- Closes one corner of a robot's body, round a laser scanner. Positions are (along, across, up) from the robot's centre on the floor.
- End cover's edge: (800, 310), from 136 to 358 up, then sloping to (700, 310, 385) and running level to (648, 310, 385).
- A side panel laps over its other end, to at least 262 along; the panel's inner face is 401 across.
- M5 nuts: at (296, 278), (473, 324) and (570, 324), in a plate 383.5 up; and at (610, 385), in a ledge, underside 137.5 up.
- A lifting deck lies over the plate, 399 up when lowered. Of these nuts, only the one at (296, 278) is under a hole in it.
- The scanner's steel cheeks, 65 mm wide overall, come out at 45° through (755, 355), from 134 to 182 up. The scanner stands between them, 54 mm wide and up to 184.
- A lamp, 136 × 58 mm, sits behind the side at (581, 190.5 up), held at two points 124 mm apart.
- A wheel slides out to 389 across, between 355 and 559 along, and drops.
- A side skirt's ledge, from 136 to 138.5 up and out to 398.5 across, ends at 352 along. The skirt drops to come out.
- Light knocks, indoors. 300 a year.

Three neighbours pull at this cover: the scanner wants an opening, the wheel wants room, and the end cover fixes its edge. Flat faces and straight folds meet all three, so it is 1.5 mm DC01 sheet, laser-cut, bent and powder coated.

The side wall stands 400 mm out. A 45° wall cuts the corner, and sloping shoulders lead to a top flange with three screw holes. Corners that don't fold stay as 0.5 mm seams, which saves welding and dressing.

In the 45° wall a 68 mm wide notch, open at the bottom, rises to 187 mm. The cover therefore goes on and off along the cheeks with these in place, once the side panel, the end cover with its cap and the scanner's guard, which all lap over it, are off.

The bottom flange is 25 mm wide where it is screwed, but only 8 mm over the wheel. Its edge is then 392 mm out, and the wheel passes at 389.

Four 7 mm slots show the lamp. Screw holes are 6.6 mm for M5, to take up the stray of bent sheet.

CAD program (CadQuery, mm):

```python
"""Scanner cover."""

import math
import cadquery as cq

HALF_L, HALF_W, CORNER = 800, 400, 90
WALL_LOW, WALL_HIGH, TOP = 136, 358, 385
TOP_X, TOP_Y, TOP_CORNER = 700, 350, 40
COVER_T, SEAM = 1.5, 0.5  # the corners of the covers stay hairline seams, not welded and dressed
COVER_FROM, END_FLANGE_X = 225, 648
FLANGE_Y, RETURN = TOP_Y - TOP_CORNER, 25
ARCH_RETURN = 8  # the bottom flange over a wheel, which slides 76.5 mm off its reducer and has 78 behind flange and lamp
LAMP_X = 581
LAMP_Z = 190.5
SLOT_H, SLOT_PITCH = 7, 13
SIDE_SLOTS = (108, 96, 84, 72)
LAMP_STUDS = 124
SCANNER_H = 60
SCANNER_Z = 124
CHEEK_W = 65
ARCH_X = (352, 568)
COVER_SCREWS_X, COVER_SCREW_Y, PANEL_TAB = (473, 570), 324, 12
LOW_SCREW_X = 610
LOW_SCREW_IN = 15
FIELD_X = 420
FIELD_Y = 90
FIELD_PITCH = (62, 47)
WIDE = {4: 5.5, 5: 6.6, 6: 7.5}  # holes that take up the stray of welded and bent pieces


def normal_of(face):
    return sum((a.cross(b) for a, b in zip(face, face[1:] + face[:1])), cq.Vector()).normalized()


def shared(edge, other):
    """Whether two edges lie on one line and overlap."""
    (a, b), way = edge, (edge[1] - edge[0]).normalized()
    low, high = sorted((p - a).dot(way) for p in other)
    return all((p - a).cross(way).Length < 0.01 for p in other) and min(high, (b - a).Length) - max(low, 0) > 1


def bent(t, inward, faces, beside=(), seam=SEAM):
    """Sheet metal from the faces of one of its sides. The metal lies toward `inward` of the first face; each further
    face is a flange, bent about its first edge at an inside radius of t. Other edges that meet, also those of the
    faces `beside` it, are set back to a seam."""
    faces = [[cq.Vector(p) for p in face] for face in faces]
    rim = lambda face: list(zip(face, face[1:] + face[:1]))
    if normal_of(faces[0]).dot(cq.Vector(inward)) > 0:
        faces[0].reverse()
    back, folds, solids = {}, [], []
    for k in range(1, len(faces)):
        a, b = faces[k][:2]
        j, i, (p, q) = next((j, i, e) for j in range(k) for i, e in enumerate(rim(faces[j])) if shared(e, (a, b)))
        if (b - a).dot(q - p) > 0:
            faces[k] = [b, a, *faces[k][:1:-1]]
        n, m, way = normal_of(faces[j]), normal_of(faces[k]), (q - p).normalized()
        angle = math.atan2(n.cross(m).dot(way), n.dot(m))
        back[j, i] = back[k, 0] = (2 * t if angle > 0 else t) * math.tan(abs(angle) / 2)
        folds.append((j, i, k, n, way, angle))
    others, sides = faces + [[cq.Vector(p) for p in face] for face in beside], {}
    for k, face in enumerate(faces):
        n, lines = normal_of(face), []
        for i, edge in enumerate(rim(face)):
            way = (edge[1] - edge[0]).normalized()
            for other in others:
                if (k, i) not in back and other is not face and any(shared(edge, e) for e in rim(other)):
                    reach = sum(other, cq.Vector()) * (1 / len(other)) - edge[0]
                    turn = math.atan2(-reach.dot(n), -reach.dot(n.cross(way)))
                    back[k, i] = t * math.tan(max(turn, 0) / 2) + seam / 2
            lines.append((edge[0] + n.cross(way) * back.get((k, i), 0), way))
        corners = [p + u * ((q - p).cross(v).dot(n) / u.cross(v).dot(n)) for (p, u), (q, v) in zip(lines[-1:] + lines, lines)]
        sides.update({(k, i): edge for i, edge in enumerate(rim(corners))})
        solids.append(cq.Solid.extrudeLinear(cq.Wire.makePolygon(corners, close=True), [], n * -t))
    for j, i, k, n, way, angle in folds:
        (p, q), (b, a) = sides[j, i], sides[k, 0]
        low, high = max(0, (a - p).dot(way)), min((q - p).Length, (b - p).dot(way))
        p, q = p + way * low, p + way * high
        strip = cq.Wire.makePolygon([p, q, q - n * t, p - n * t], close=True)
        pivot = p - n * (2 * t if angle > 0 else -t)
        solids.append(cq.Solid.revolve(strip, [], abs(math.degrees(angle)), pivot, pivot + way * math.copysign(1, angle)))
    return solids[0].fuse(*solids[1:], tol=1e-4).clean()


LAMP_PINS = [(-LAMP_STUDS / 2, 0), (LAMP_STUDS / 2, 0)]
PANEL_SCREW = (FIELD_X - 2 * FIELD_PITCH[0], FIELD_Y + 4 * FIELD_PITCH[1])  # under a hole of the deck, so that the panels come off with the deck down


def panel_tab():
    """The tab that a side panel and a quarter cover each reach in to their common screw: the corners of its tip, and its root."""
    x, y = PANEL_SCREW[0] - PANEL_TAB, PANEL_SCREW[1] - PANEL_TAB
    return [(x + 2 * PANEL_TAB, y), (x, y), (x - FLANGE_Y + y, FLANGE_Y)]


def quarter_faces():
    """Side wall, cut corner, their shoulders, and the top and bottom flanges."""
    x, y, u, v = HALF_L - CORNER, HALF_W - CORNER, TOP_X - TOP_CORNER, TOP_Y - TOP_CORNER
    arch = ARCH_X[0] + 4  # the bottom flange leaves the side skirt free to come out
    return [
        [(COVER_FROM, HALF_W, WALL_LOW), (x, HALF_W, WALL_LOW), (x, HALF_W, WALL_HIGH), (COVER_FROM, HALF_W, WALL_HIGH)],
        [(COVER_FROM, HALF_W, WALL_HIGH), (x, HALF_W, WALL_HIGH), (u, TOP_Y, TOP), (COVER_FROM, TOP_Y, TOP)],
        [(COVER_FROM, TOP_Y, TOP), (u, TOP_Y, TOP), (TOP_X, v, TOP), (PANEL_SCREW[0] + PANEL_TAB, v, TOP), *((*corner, TOP) for corner in panel_tab()), (COVER_FROM, v, TOP)],
        [(arch, HALF_W, WALL_LOW), (x - 4, HALF_W, WALL_LOW), (x - 4, HALF_W - RETURN, WALL_LOW), (ARCH_X[1], HALF_W - RETURN, WALL_LOW),
         (ARCH_X[1], HALF_W - ARCH_RETURN, WALL_LOW), (arch, HALF_W - ARCH_RETURN, WALL_LOW)],
        [(x, HALF_W, WALL_LOW), (x, HALF_W, WALL_HIGH), (HALF_L, y, WALL_HIGH), (HALF_L, y, WALL_LOW)],
        [(x, HALF_W, WALL_HIGH), (HALF_L, y, WALL_HIGH), (TOP_X, v, TOP), (u, TOP_Y, TOP)],
    ]


def end_faces():
    y, v = HALF_W - CORNER, FLANGE_Y
    return [
        [(HALF_L, -y, WALL_LOW), (HALF_L, y, WALL_LOW), (HALF_L, y, WALL_HIGH), (HALF_L, -y, WALL_HIGH)],
        [(HALF_L, -y, WALL_HIGH), (HALF_L, y, WALL_HIGH), (TOP_X, v, TOP), (TOP_X, -v, TOP)],
        [(TOP_X, -v, TOP), (TOP_X, v, TOP), (END_FLANGE_X, v, TOP), (END_FLANGE_X, -v, TOP)],
        [(HALF_L, 6 - y, WALL_LOW), (HALF_L, y - 6, WALL_LOW), (HALF_L - RETURN, y - 6, WALL_LOW), (HALF_L - RETURN, 6 - y, WALL_LOW)],
    ]


def lamp_slots(body, plane, lengths):
    """Four slots, square and flush at the end toward the corner, and the holes of the lamp's studs."""
    for k, length in enumerate(lengths):
        y = (k - 1.5) * SLOT_PITCH
        slot = cq.Workplane(plane).center((length - lengths[0]) / 2, y).slot2D(length, SLOT_H).extrude(-4)
        square = (
            cq.Workplane(plane)
            .center(SLOT_H - lengths[0] / 2, y)
            .rect(2 * SLOT_H, SLOT_H)
            .extrude(-4)
            .edges("|Y")
            .fillet(1)
        )
        body = body.cut(slot).cut(square)
    return body.cut(cq.Workplane(plane).pushPoints(LAMP_PINS).circle(3 / 2).extrude(-COVER_T))


def quarter_cover():
    body = cq.Workplane(obj=bent(COVER_T, (0, -1, 0), quarter_faces(), end_faces()))
    side = cq.Plane(origin=(LAMP_X, HALF_W, LAMP_Z), xDir=(-1, 0, 0), normal=(0, 1, 0))
    body = lamp_slots(body, side, SIDE_SLOTS)
    top_holes = (
        cq.Workplane("XY", origin=(0, 0, TOP))
        .pushPoints([(x, COVER_SCREW_Y) for x in COVER_SCREWS_X] + [PANEL_SCREW])
        .circle(WIDE[5] / 2)
        .extrude(-COVER_T)
    )
    low_hole = (
        cq.Workplane("XY", origin=(LOW_SCREW_X, HALF_W - LOW_SCREW_IN, WALL_LOW))
        .circle(WIDE[5] / 2)
        .extrude(COVER_T)
    )
    return body.cut(top_holes).cut(low_hole)


# On the outer face of the cut corner, z outward and y up
corner = cq.Plane(
    origin=(HALF_L - CORNER / 2, HALF_W - CORNER / 2, SCANNER_Z + SCANNER_H / 2),
    xDir=(-1, 1, 0),
    normal=(1, 1, 0),
)
scanner_window = (
    cq.Workplane(corner)
    .rect(CHEEK_W + 3, SCANNER_H + 6)
    .extrude(-4)
    .edges("|(1,1,0)")
    .fillet(2)
)

result = quarter_cover().cut(scanner_window)
```
